Please design the wall that closes each end of a drone's hull. The hull is two flat plates, 2 mm thick with 50 mm between them, and at least 190 mm wide at this place. Spacers 50 mm long are screwed to both plates and set that gap. The wall stands upright between the plates, keeps them from bending together at the hull's end and stops them sliding sideways over each other.

Take the middle of the wall as datum. Both plates have slots at -60, 0 and +60 mm across the hull. Each is 2.2 mm wide and 16.4 mm long over its round ends. Nothing may stand proud of the plates' outer faces.

At the rear wall an antenna socket with an M8 thread passes through, 76 mm to the negative side and 16 mm below the middle. Its nut is 11 mm across flats. One pattern should serve both ends.

The electronics inside need at least 1,200 mm² of open area per wall. We build 60 aircraft a year, so 120 walls.

The wall is a flat piece with light loads, so I rout it from 2 mm phenolic laminate, which slips into the 2.2 mm slots. It is 184 mm long and 49.9 mm high, 0.1 mm less than the gap, so that the plates close on their spacers and not on the wall.

Three 14 mm tabs on each long edge enter the plates' slots. They reach 26.8 mm from the middle, 0.2 mm short of the plates' outer faces. The closed hull traps them, so the wall needs no screws. A router leaves a round inside corner that would hold the edge off the plate, so each tab's root has a 3.4 mm relief hole on either side.

Eight upright slots of 30 × 6 mm give about 1,380 mm² for air. They lie between 13 and 55 mm from the middle, which leaves solid laminate round the 8.2 mm antenna hole. The front wall has that hole too and leaves it empty, the price of one pattern.

CAD program (build123d, mm):

```python
"""End wall."""

from build123d import *

PLATE_T, HULL_GAP = 2, 50
SIDE_WALL_L, END_WALL_L, SPINE_WALL_L = 54, 184, 250
TAB_W = 14
TABS = {SIDE_WALL_L: (-15, 15), END_WALL_L: (-60, 0, 60), SPINE_WALL_L: (-100, -40, 50, 100)}
ANTENNA_AT, WALL_SOCKET_D = (-76, -16), 8  # antenna hole, from the wall's middle: along the wall, up
PZ = (0, 0, 1)
ADD = Mode.ADD
CUT = Mode.SUBTRACT
ON_END = (Align.CENTER, Align.CENTER, Align.MIN)


def box_outline(u, v, length, width, r=0):
    return [(u + i * length / 2, v + j * width / 2, r) for i, j in ((-1, -1), (1, -1), (1, 1), (-1, 1))]


def sketch_of(outline):
    with BuildSketch() as sketch:
        Polygon(*[p[:2] for p in outline], align=None)
        for p in outline:
            if len(p) > 2 and p[2]:
                fillet(sketch.vertices().sort_by_distance((p[0], p[1], 0))[0], p[2])
    return sketch.sketch


def pad(shape, start, end, plane=Plane.XY, mode=ADD):
    """Extrudes an outline or sketch between two heights over the plane."""
    sketch = sketch_of(shape) if isinstance(shape, list) else shape
    extrude(plane.offset(start) * sketch, end - start, dir=plane.z_dir, mode=mode)


def rounds(points, way, d, length, mode=ADD):
    with Locations(*[Plane(p, z_dir=way).location for p in points]):
        Cylinder(d / 2, length, align=ON_END, mode=mode)


def holes(points, way, d, depth):
    rounds(points, way, d, depth, CUT)


def slots(places, start, end, plane=Plane.XY):
    """Cuts round-ended slots: (u, v, length, width, angle)."""
    with BuildSketch() as sketch:
        for u, v, length, width, angle in places:
            with Locations((u, v)):
                SlotOverall(length, width, rotation=angle)
    pad(sketch.sketch, start, end, plane, CUT)


def wall_blank(length):
    """A wall with its tabs, and a relief at each tab's root."""
    pad(box_outline(0, 0, length, HULL_GAP - 0.1), -PLATE_T / 2, PLATE_T / 2)
    for tab in TABS[length]:
        pad(box_outline(tab, 0, TAB_W, HULL_GAP + 2 * PLATE_T - 0.4), -PLATE_T / 2, PLATE_T / 2)
    holes([(tab + i * (TAB_W / 2 + 1.7), j * (HULL_GAP / 2 - 0.05), -PLATE_T) for tab in TABS[length] for i in (1, -1) for j in (1, -1)], PZ, 3.4, 2 * PLATE_T)


with BuildPart() as piece:
    wall_blank(END_WALL_L)
    holes([(*ANTENNA_AT, -PLATE_T)], PZ, WALL_SOCKET_D + 0.2, 2 * PLATE_T)
    slots([(s * y, 0, 30, 6, 90) for s in (1, -1) for y in (16, 28, 40, 52)], -PLATE_T, PLATE_T)  # vents

result = piece.part
```
